Air leaves the dust bin of a small vacuum cleaner through a filter cassette. Please design the seal between the cassette's back and the bin's flat rear wall.

Datum: lower edge and middle of the cassette. Its back is 82 wide and 39 high, with 2 mm corners; flush with it, an ear stands out 2 mm at each side, from 2.5 to 36.5 high. The outer 1.3 mm of the 82 x 39 is the rim of a plastic frame; inside that, flush with it, comes the 1.25 mm border of a paper filter element, which is glued into the frame. The bin wall has an opening 70 wide, from 11.7 to 35.7 high, which must stay free.

When the bin is closed, the cassette is held 1.35 mm from the wall. The closing parts are light, so the seal should push back with no more than 2 N. Suction of up to 1.2 kPa pulls the cassette toward the wall. The user lifts the cassette out to clean it, and the seal must come with it. 100,000 a year.

The leak to close is the one round the cassette. A ring 2.5 mm wide covers both the frame's 1.3 mm rim and the element's border, so it also covers the glued joint between them.

Soft self-adhesive EPDM foam suits a light closing force. It is 2 mm thick and squeezed to 1.35, about a third. At some 2 kPa for that squeeze, an area of 578 mm² pushes back with 1.2 N. Suction adds to the closing force. A solid rubber ring would need far more force for the same take-up.

The ring measures 81.8 x 38.8 outside, 0.1 mm inside the cassette's 82 x 39 outline all round, so it doesn't catch when the cassette slides in. Its opening of 76.8 x 33.8 clears the air port on every side. A flat ring of one thickness is cut from sheet on a steel-rule die, and its adhesive keeps it on the cassette.

The part in CadQuery (millimetres):

```python
"""Filter seal."""

import cadquery as cq

FILTER_HALF = 41.0
FILTER_H = 39.0


def filter_outline(grow=0):
    return (
        cq.Sketch()
        .rect(2 * (FILTER_HALF + grow), FILTER_H + 2 * grow)
        .vertices()
        .fillet(max(2 + grow, 0.5))
        .reset()
    )


def make_filter_seal():
    plane = cq.Workplane("XY", origin=(0, FILTER_H / 2, 0))
    seal = plane.placeSketch(filter_outline(-0.1)).extrude(2)
    opening = (
        cq.Workplane("XY", origin=(0, FILTER_H / 2, 0))
        .placeSketch(filter_outline(-2.6))
        .extrude(2)
    )
    return seal.cut(opening)


result = make_filter_seal()
```
